We need the cross member that holds up the end of a mobile robot's deck. Datum: middle of the member, x across the robot, z = 0 at the top edges of the two keel plates that carry it.

- Keel plates: 12 mm thick, centred on x = ±141, each with an upright M6 thread in its top edge.
- Deck: underside at z = 30, with countersunk M4 screws at x = ±110.
- Floor pans: two hangers with M5 studs come up from below at x = ±70.
- Emergency stop buttons sit in the deck at x = ±308, 37 mm inboard of the member's centre line. A hand may strike one with 500 N, and the deck beside it should not give.

There is room to x = ±330 and 20 mm to either side of the centre line. Indoor use. 100 a year.

The member is a beam on two bolts with overhanging ends, and all its joints are screws in flat faces. Stock 30 × 30 × 4 mm box tube in S235 fills the height between keel and deck exactly. It only needs sawing, then drilling and tapping in a jig, and powder coating.

I make it 620 mm long, so that it backs the deck as far out as the stop buttons. A 500 N blow at x = 308 bends it over the keel bolt with 500 × 167 = 83.5 N m. With the bolt's holes taken out of both walls, that is about 42 MPa.

At x = ±141 the upper wall has a 13 mm hole. The M6 bolt's 10 mm head passes through it and clamps only the lower wall, so the tube isn't crushed. The 4 mm walls take the M4 deck threads above and the M5 hanger threads below directly, without inserts.

The part in CadQuery (millimetres):

```python
"""End rail."""

import cadquery as cq

TUBE = 30
TUBE_WALL = 4
TUBE_R = 4
END_RAIL_L = 620
DECK_SCREW_X = 110
KEEL_IN = 135
KEEL_T = 12
KEEL_X = KEEL_IN + KEEL_T / 2
HANGER_X = 70
CLEAR = {4: 4.5, 5: 5.5, 6: 6.6, 8: 9}


def box_tube(width, length):
    """A stock box tube along x, standing on z = 0."""
    bore = cq.Workplane("XY", origin=(0, 0, TUBE / 2)).box(
        length, width - 2 * TUBE_WALL, TUBE - 2 * TUBE_WALL
    )
    return (
        cq.Workplane("XY", origin=(0, 0, TUBE / 2))
        .box(length, width, TUBE)
        .edges("|X")
        .fillet(TUBE_R)
        .cut(bore)
    )


def pair(x):
    return [(-x, 0), (x, 0)]


def make_end_rail():
    return (
        box_tube(TUBE, END_RAIL_L)
        .faces(">Z")
        .workplane(origin=(0, 0, TUBE))
        .pushPoints(pair(KEEL_X))
        .hole(13, TUBE_WALL)
        .faces("<Z")
        .workplane(origin=(0, 0, 0))
        .pushPoints(pair(KEEL_X))
        .hole(CLEAR[6], TUBE_WALL)
        .faces(">Z")
        .workplane(origin=(0, 0, TUBE))
        .pushPoints(pair(DECK_SCREW_X))
        .hole(4, TUBE_WALL)
        .faces("<Z")
        .workplane(origin=(0, 0, 0))
        .pushPoints(pair(HANGER_X))
        .hole(5, TUBE_WALL)
    )


result = make_end_rail()
```
